Under each rotor pod of a small aircraft the brush end of a motor sticks out through an opening. Cover it against fingers and grass, but let heat out: the motor turns about 13 W into heat at full throttle.

Datum: rotor axis, z = 0 at the body's seam, x outward. The pod's flat underside is at z = -19. The opening is the outline round two circles: radius 7.2 on the rotor axis and 12.5 on the motor axis at x = -15.45. Pilot holes of 1.6 mm for 2 x 6 screws are at (-3, ±16).

The motor is 20.4 x 15.4 mm, and its tags end at z = -31.4. Two 1.3 mm leads run down beside it at x = -25, y = ±2.5. On the rotor axis a bearing tower 9 mm across ends at z = -19.5; the rotor shaft turns in it, carries a clip 6 mm across below it and ends at z = -22. On the outboard side another part begins 9.6 mm from the rotor axis. Yearly need: 120,000.

At 120,000 a year this is a moulding, and ABS is enough for a hood that carries no load.

The hood follows the opening's egg shape and goes down to z = -34.2. With a 1.2 mm floor the inside ends at -33, 1.6 below the tags. The walls are about 1.3 and lean 2°, so the piece leaves the mould easily. At the tail the inner radius starts at 11.3, which clears the leads. At the rotor end it starts at 6, which leaves 1.4 round the bearing tower.

Three slots of 9 x 3.5 mm in the floor, under the motor and the space beside it, give about 87 mm² for air. They lie along the mould's opening and need no slide.

A flange 1.4 thick seats on the pod. It stands 8.6 from the rotor axis outboard, 1 mm short of the neighbouring part. A lip 1.2 high enters the opening with 0.15 play and locates the hood, so the two ears with 2.3 holes only have to hold it.

The model, in CadQuery:

```python
"""Pod cover. The vented hood over the motor's brush end, in a pod's frame."""

import math
import cadquery as cq

WALL = 1.4
DRAFT = 0.6
PLAY = 0.15  # a side, between mouldings
CLEAR_D = 2.3
DRUM_Z = -19
HATCH_R, HATCH_TAIL_R = 7.2, 12.5
EARS = ((-3, 16), (-3, -16))
COVER_Z, COVER_WALL, COVER_TAPER, EAR_R = -34.2, 1.2, 2, 2.7
COVER_VENTS, COVER_VENT = (-21, -14, -7), (9, 3.5)
MODULE = 0.4
PINION_TEETH = 11
GEAR_TEETH = 66
MESH_PLAY = 0.05  # on the centres, for the tolerance of the mouldings
MOTOR_X = -MODULE * (PINION_TEETH + GEAR_TEETH) / 2 - MESH_PLAY


def polar(r, degrees):
    return r * math.cos(math.radians(degrees)), r * math.sin(math.radians(degrees))


def tapered(r, tail_r, z0, z1, draft=DRAFT):
    """The egg at z0, extruded to z1 and narrowing on the way."""
    plane = cq.Plane((0, 0, z0), (1, 0, 0), (0, 0, 1 if z1 > z0 else -1))
    return egg(cq.Workplane(plane), r, tail_r).extrude(abs(z1 - z0), taper=draft)


def egg(workplane, r, tail_r):
    """The outline round a circle on the rotor axis and one on the motor axis."""
    turn = math.degrees(math.acos((tail_r - r) / -MOTOR_X))
    (ax, ay), (bx, by) = polar(r, turn), polar(tail_r, turn)
    return (
        workplane.moveTo(ax, -ay)
        .threePointArc((r, 0), (ax, ay))
        .lineTo(MOTOR_X + bx, by)
        .threePointArc((MOTOR_X - tail_r, 0), (MOTOR_X + bx, -by))
        .close()
    )


def cover_room():
    return (
        tapered(HATCH_R - COVER_WALL, HATCH_TAIL_R - COVER_WALL, DRUM_Z + 2, COVER_Z + COVER_WALL, COVER_TAPER)
        .faces("<Z")
        .edges()
        .fillet(2.5)
    )


hood = (
    tapered(HATCH_R, HATCH_TAIL_R, DRUM_Z - 0.5, COVER_Z, COVER_TAPER)
    .faces("<Z")
    .edges()
    .fillet(2.5 + COVER_WALL)
)
flange = (
    egg(cq.Workplane("XY", origin=(0, 0, DRUM_Z)), HATCH_R + WALL, HATCH_TAIL_R + WALL)
    .extrude(-WALL)
    .pushPoints([(EARS[0][0], 0)])
    .slot2D(2 * EARS[0][1] + 2 * EAR_R, 2 * EAR_R, 90)
    .extrude(-WALL)
    .pushPoints(EARS)
    .circle(CLEAR_D / 2)
    .cutBlind(-WALL)
)
lip = tapered(HATCH_R - PLAY, HATCH_TAIL_R - PLAY, DRUM_Z, DRUM_Z + COVER_WALL, 8)
vents = (
    cq.Workplane("XY", origin=(0, 0, COVER_Z - 1))
    .pushPoints([(x, 0) for x in COVER_VENTS])
    .slot2D(*COVER_VENT, 90)
    .extrude(COVER_WALL + 2)
)

result = hood.union(flange).union(lip).cut(cover_room()).cut(vents)
```
